Behind a pusher aircraft's propeller a cap must cover the hub and smooth the air while it turns at 11,000 rpm. Measured aft from the plane of the blade pivots, a backplate's floor lies at -9.9 mm, with a lip 46.2 mm in inner diameter that stands 4 mm high round it; the yoke, 44 mm long, 14 wide and 10 thick, is centred at 0, and its two blades, on pivots 17.5 mm from the axis, fold aft by 85°. A hub nut, 10 mm across flats, ends at 13.6 mm, and the hub's stud at 15 mm, with an M3 thread in its end; the cap comes off with a hex key whenever a blade is changed, and 4,000 are made each year.

Weight out here costs balance, so the cap is a thin shell of ABS, 1.4 mm thick, injection moulded. It tapers from 46 mm across at the rim to 9 mm at the tip, 49 mm behind the pivots.

Yoke and folding blades need a way through, so a slot on each side runs from the rim to 24 mm, about 16 mm wide at the rim and 14 at its end. Further aft the folded blades lie outside the cone. The slots leave two lobes that spin would throw outward. Their rim therefore sits inside the backplate's lip with 0.1 mm of play, and ends 0.8 mm above its floor, so that it never bottoms.

A central post rests on the stud's end, and one M3 screw, sunk in a 6.4 mm well, clamps it there. The shell itself carries no clamping load.

The model, in build123d:

```python
"""Spinner."""

from build123d import *

SPINNER = [(-9.1, 23), (0, 21.9), (11, 19), (24, 14.5), (34, 10.6), (44, 6.5), (49, 4.5)]  # z, radius; its rim and the gate's mark on it stand clear of the backplate
SPINNER_WALL, SPINNER_SLOT = 1.4, (15, 24)  # the slots' width, and the z that they reach
SPINNER_WELL, SPINNER_POST = (6.4, 7.1), (8.8, 9.4)
COLLET_END = 15
UP = (Align.CENTER, Align.CENTER, Align.MIN)
DOWN = (Align.CENTER, Align.CENTER, Align.MAX)


def spinner_cone(wall=0):
    """The spinner's outside, or what lies a wall further in."""
    rows = [(radius - 1.06 * wall, z) for z, radius in SPINNER[:-2 if wall else None]]
    with BuildPart() as cone:
        with BuildSketch(Plane.XZ):
            with BuildLine():
                Spline(*rows)
                tip = [(4.4, SPINNER[-2][0] - 0.5), (0, SPINNER[-2][0] - 0.5)] if wall else [(0, rows[-1][1])]
                Polyline(rows[-1], *tip, (0, rows[0][1]), rows[0])
            make_face()
        revolve(axis=Axis.Z)
    return cone.part.rotate(Axis.Z, 90)


def spinner_slots():
    """The yoke and the folding blades pass through these."""
    wide, top = SPINNER_SLOT
    with BuildPart() as slots:
        with BuildSketch(Plane.YZ) as outline:
            Polygon((-wide / 2 - 0.6, SPINNER[0][0] - 1), (wide / 2 + 0.6, SPINNER[0][0] - 1), (wide / 2 - 0.4, top), (0.4 - wide / 2, top), align=None)
            fillet(outline.vertices().group_by(Axis.Y)[-1], 4)
        extrude(amount=40, both=True)
    return slots.part


def spinner_post():
    with BuildPart() as post:
        with Locations((0, 0, COLLET_END)):
            Cone(*(d / 2 for d in SPINNER_POST), SPINNER[-2][0] - COLLET_END, align=UP)
    return post.part


def spinner_well():
    """The M3 screw goes down this to its seat."""
    with BuildPart() as well:
        with Locations((0, 0, COLLET_END + 2)):
            Cone(*(d / 2 for d in SPINNER_WELL), SPINNER[-1][0] - COLLET_END, align=UP)
            Cylinder(1.7, 3, align=DOWN)
    return well.part


with BuildPart() as spinner:
    add(spinner_cone())
    add([spinner_cone(SPINNER_WALL), spinner_slots()], mode=Mode.SUBTRACT)
    add(spinner_post())
    add(spinner_well(), mode=Mode.SUBTRACT)

result = spinner.part
```
